Two sealed batteries, 6 kg each and 181 x 77 x 167 mm high, power a serving robot. They stand with their long sides together, and one mechanic must slide both out through the back as a single unit, with the robot upright. Design what they stand in.

Datum: the middle of the pair, on top of the two runners.

- The runners are solid bars, 12.7 mm wide, at 60 mm left and right. They reach from 75 mm ahead to 105 mm behind, and may be tapped where you like.
- An upright clip 79 to 81 mm ahead has a slot 23 mm wide and 3.2 mm high, its middle 0.95 mm up. It can hold the front end down.
- Foam strips 4 mm thick go between the batteries' ends and your part, squeezed to 2.5 mm.
- Two 25 mm belts, 30 mm left and right of the middle, pass round everything.
- The way out is 212 mm wide at the hatch, but only 195.7 mm between the two rear castor brackets, which stand beside your part and rise 48 mm above the runners.

We build 600 robots a year.

A floor with two low walls is enough, because the belts hold the blocks down. I bend it from 1.9 mm 5052, which takes the bends well and adds little to the 12 kg that the mechanic lifts.

The walls stand 186 mm apart inside: 181 mm of battery and 2.5 mm of squeezed foam at each end. The inner bend radius is also 2.5 mm, so the blocks still stand on flat floor. The walls are 40 mm high. Outside it measures 189.8 mm, which leaves 2.9 mm a side between the castor brackets, enough to slide through, and 11 mm a side at the hatch.

The front end needs no tool. A tongue 18 mm wide reaches 14 mm ahead of the floor and enters the clip's slot as the tray slides home. At the back, where a hand and a key can reach, two lugs lie on the runners, each with a hole for an M6 screw 94 mm behind the middle, clear of the batteries.

Tongue and lugs are part of the flat blank, so there are only two bends.

CAD program (build123d, mm):

```python
"""Battery tray. With the two screws in its lugs out and the plug pulled, it slides out through the hatch."""

from build123d import *

TRAY_R = 16
TRAY_LIP = 1.6
BAND_T = 0.91
BAND_BOND = 0.6  # this and the three sizes above belong to the robot's serving tray, and only fill out the table of bend radii
THIN = 1.9
THICK = 3.04
BEND_R = {THIN: 2.5, THICK: 3.5, BAND_T: TRAY_R - TRAY_LIP + BAND_BOND}
M6 = 6.6
BATTERY_L = 181
BATTERY_W = 77
PACK_Y, PACK_WALL = 137, 40  # both blocks stand in a tray behind the axle, where they weigh against the dishes
PAD_GAP = 2.5
LUG_W, LUG_L, LUG_HOLE, TONGUE_W, TONGUE_L = 24, 28, 17, 18, 14
RUNNER_X = 60


def folded(corners, thickness, width):
    """A strip bent along y; corners (x, z) lie on the middle of its thickness."""
    with BuildSketch(Plane.XZ, mode=Mode.PRIVATE) as section:
        with BuildLine():
            FilletPolyline(*corners, radius=BEND_R[thickness] + thickness / 2)
        trace(line_width=thickness)
    return extrude(section.sketch, width / 2, both=True)


def both_sides(points):
    """The places on the left, then the same on the right."""
    return [(s * x, y) for s in (1, -1) for x, y in points]


def holes(places, d):
    with Locations(*places):
        Hole(d / 2)


LUG_SCREW_Y = PACK_Y + BATTERY_W + LUG_HOLE


def channel(width, web, tips, t):
    x = (width - t) / 2
    return [(-x, tips), (-x, web), (x, web), (x, tips)]


PACK_FOLD = channel(BATTERY_L + 2 * (PAD_GAP + THIN), THIN / 2, PACK_WALL, THIN)

with BuildPart() as tray:
    folded(PACK_FOLD, THIN, 2 * BATTERY_W)
    with BuildSketch():
        with Locations((0, -BATTERY_W)):
            SlotOverall(2 * TONGUE_L, TONGUE_W, rotation=90)
        with Locations(*both_sides([(RUNNER_X, BATTERY_W)])):
            RectangleRounded(LUG_W, 2 * LUG_L, 8)
    extrude(amount=THIN)
    holes(both_sides([(RUNNER_X, LUG_SCREW_Y - PACK_Y)]), M6)

result = tray.part
```
